An encoder chip reads the angle of a motor shaft from a small magnet turning in front of it. The magnet needs a carrier on the shaft's end.

- Shaft: steel, 10 mm across, with a 5 mm hole 4.5 mm deep in its end face. It turns at up to 3,100 rpm in both directions.
- Magnet: disc 6 x 3 mm, magnetised across its diameter.
- Chip: its face is 11 mm beyond the shaft's end, on the axis. The air gap should be 1 mm.
- Steel close behind the magnet would draw its field away from the chip; keep at least 5 mm between them.
- A steel brake surrounds the shaft's end with a 12 mm bore, which the carrier must pass without touching. Its outer face lies 5 mm beyond the shaft's end.
- 1,600 a year.

The magnet's face lies 13 mm beyond the shaft, 3 mm further out than the chip's position in the brief and the air gap would put it. With a 3 mm magnet sunk flush, 10 mm of carrier is left between magnet and shaft, provided the carrier itself is not magnetic. Brass meets that and turns cleanly at this size, so the part is made complete on a lathe from bar.

Those 3 mm keep the magnet clear of the brake's steel. With a body of only 10 mm, the edge of the brake's bore would lie 3 mm outside the magnet and 2 mm behind it, so 3.6 mm away where 5 mm is needed. The carrier's body is therefore 13 mm long; the edge is then 5 mm behind the magnet, and the distance is 5.8 mm.

The chip has to follow. The designer of its board is asked to move it out by 3 mm, which puts the chip 14 mm beyond the shaft and keeps the air gap at 1 mm. The board's pillars, its cover and the leads from motor and brake must each become 3 mm longer, as the cover has to stay seated on the motor. When the wheel drops, the cover dips into a notch in the robot's floor plate. Of the 4 mm free at the cover's end only 1 mm would be left, so the floor plate's designer is asked to let the notch reach 3 mm further in. All these parts change together: on the shorter pillars, this carrier would run into the chip.

The body is 9 mm across, which leaves 1.5 mm all round in the brake's bore. Its pocket is 6.1 mm wide and 3 mm deep: the magnet is bonded in with 0.05 mm of play at the side, so it stays centred. The pocket's wall is 1.45 mm, less at the chamfered mouth.

A stem of 4.97 mm, 4 mm long, is bonded into the shaft's hole. It ends 0.5 mm short of the bottom, so the shoulder seats on the shaft's face and sets the air gap. A chamfer leads the stem in.

CAD program (OpenSCAD, mm):

```openscad
// Magnet holder. Of brass, so that the encoder magnet's field reaches the chip and does not close through the steel shaft.
// The shaft's end face is at z = -75, and the chip lies toward -z.

$fn = 96;

LEAD_IN = 0.5;
SHAFT_END_D = 10;
SHAFT_ENDS = [-75, 18];
// 10 of brass lie between magnet and shaft, and the brake's steel is 5.8 away
MAGNET_D = 6;
MAGNET_T = 3;
MAGNET_Z = -88;
HOLDER_STEM_D = 5;
HOLDER_STEM = 4;

// A body of revolution about z from [diameter, z] corners.
module turned(profile) {
    rotate_extrude()
        polygon([for (p = profile) [p[0] / 2, p[1]]]);
}

tail = SHAFT_ENDS[0];
stem = HOLDER_STEM_D - 0.03;
pocket = MAGNET_D + 0.1;
floor_z = MAGNET_Z + MAGNET_T;

turned([
    [0, floor_z],
    [pocket, floor_z],
    [pocket, MAGNET_Z],
    [SHAFT_END_D - 2, MAGNET_Z],
    [SHAFT_END_D - 1, MAGNET_Z + LEAD_IN],
    [SHAFT_END_D - 1, tail],
    [stem, tail],
    [stem, tail + HOLDER_STEM - LEAD_IN],
    [stem - 2 * LEAD_IN, tail + HOLDER_STEM],
    [0, tail + HOLDER_STEM]
]);
```
